Inside the left upright of a serving robot, a straight member 486 mm long joins a cast foot to a cast knee and carries the tray supports; 3,000 are needed a year, and the right upright needs its mirror image. The castings' webs, 51 mm wide, lap its ends by 57 mm with M4 threads 40 mm apart, 9 and 48 mm from the lower end and 14 and 44 from the upper; each support needs an M5 thread between two 4 mm dowel holes 17 mm apart, level although the upright leans 8°, at 88, 158, 228, 298, 349 and 407 mm from the lower end. It bears 45 N·m fore and aft and 640 N per dowel, in a space 79 × 22 mm, with a 6 mm data loom along its front edge; the right upright has a 5 mm loom at the rear, and cover screws pass on the centre line at 110 and 423 mm.

The member is straight with one section, so I extrude it in 6063-T6, saw it and mill the holes. It is a channel 58 mm wide and 21 mm deep, and the castings' webs lie inside it.

The web is 5 mm thick. It takes the M5 threads, and bears the dowels at 640 N / (4 × 5 mm²) = 32 MPa. Bending gives only about 10 MPa at the countersunk screw holes, so 3 mm flanges suffice. The dowel pairs are turned by 8° against the bar, so the trays lie level.

A groove runs outside each flange, 6.6 mm wide in front and 5.5 mm at the rear. Narrower mouths let a loom snap in without clips. Turned end for end, the same extrusion makes the right member, so one die serves both.

For the cover screws, one hole of 3.6 mm locates the cover, and one of 4.5 mm lets it grow.

The model, in CadQuery:

```python
"""Left core. Z runs up the leaning upright from the robot's deck, so the lower end is at Z = 180; SLOT_LEVELS are heights above the floor.
X points outward from the web's inner face, and the front is toward -Y."""

import math
import cadquery as cq

CLEAR = {3: 3.4, 3.5: 4, 4: 4.5, 5: 5.5, 6: 6.6}  # ISO 273 clearance holes
COUNTERSINK = {3: 6.9, 4: 9.2}
DECK_Z = 236
LEAN, MAST_Y = 8, -9
SLOT_LEVELS = (501, 571, 640, 709, 760, 817)
SLOT_PITCH = 17
SLOT_DOWEL_HOLE = 4.05
SCREW_Y = 20
FOOT_SCREWS = [(y, z) for y in (-SCREW_Y, SCREW_Y) for z in (189, 228)]
KNEE_SCREWS = [(y, z) for y in (-SCREW_Y, SCREW_Y) for z in (622, 652)]
MID_COVER_SCREWS = [(0, 290), (0, 603)]
DATUM_HOLE = 3.6
CORE_W, CORE_H, CORE_WEB, CORE_FLANGE, CORE_Z = 58, 21, 5, 3, (180, 666)
GROOVE_X, GROOVE_Y, GROOVES, GROOVE_LIP, GROOVE_WALL = 10, 32.5, {-1: 6.6, 1: 5.5}, 0.7, 1.2  # a harness snaps into the front or the rear one


def bar(width, height, at):
    """A rectangular bar over the core's whole length."""
    return (
        cq.Workplane("XY", origin=(0, 0, CORE_Z[0]))
        .center(*at)
        .rect(width, height)
        .extrude(CORE_Z[1] - CORE_Z[0])
    )


def drill(body, points, d):
    """Holes through the web at points (y, z)."""
    return body.copyWorkplane(cq.Workplane("YZ")).pushPoints(points).circle(d / 2).cutBlind(CORE_WEB)


def mast_y(z):
    """Where the uprights' centre line stands at a height above the floor."""
    return MAST_Y + (z - DECK_Z) * math.tan(math.radians(LEAN))


def slot_places(levels):
    return [(mast_y(z), z) for z in levels]


def slot_dowels(levels):
    return [(y + way * SLOT_PITCH / 2, z) for y, z in slot_places(levels) for way in (-1, 1)]


def on_mast(points):
    """Points (y, z) of the floor's frame, in the uprights' frame."""
    c, s = math.cos(math.radians(LEAN)), math.sin(math.radians(LEAN))
    return [
        ((y - MAST_Y) * c - (z - DECK_Z) * s, (y - MAST_Y) * s + (z - DECK_Z) * c)
        for y, z in points
    ]


# A channel with a groove for a harness outside each flange.
core = bar(CORE_H, CORE_W, (CORE_H / 2, 0)).cut(
    bar(CORE_H, CORE_W - 2 * CORE_FLANGE, (CORE_WEB + CORE_H / 2, 0))
)
for way, d in GROOVES.items():
    housing = (
        bar(d + 2 * GROOVE_WALL, d + 2 * GROOVE_WALL + 2, (GROOVE_X, way * (GROOVE_Y - 1)))
        .faces(">Y" if way > 0 else "<Y")
        .edges("|Z")
        .fillet(1.5)
    )
    groove = (
        cq.Workplane("XY", origin=(GROOVE_X, way * GROOVE_Y, CORE_Z[0]))
        .circle(d / 2)
        .extrude(CORE_Z[1] - CORE_Z[0])
    )
    mouth = bar(d, d - 2 * GROOVE_LIP, (GROOVE_X + d / 2, way * GROOVE_Y))
    core = core.union(housing).cut(groove).cut(mouth)

core = drill(core, on_mast(slot_places(SLOT_LEVELS)), 5)  # M5
core = drill(core, on_mast(slot_dowels(SLOT_LEVELS)), SLOT_DOWEL_HOLE)
for screw, d in zip(MID_COVER_SCREWS, (DATUM_HOLE, CLEAR[4])):
    core = drill(core, [screw], d)

# Countersunk from the web's inner face; this plane's local axes are (z, y).
core = (
    core.copyWorkplane(cq.Workplane("ZY"))
    .pushPoints([(z, y) for y, z in FOOT_SCREWS + KNEE_SCREWS])
    .cskHole(CLEAR[4], COUNTERSINK[4], 90, CORE_WEB)
)

result = core
```
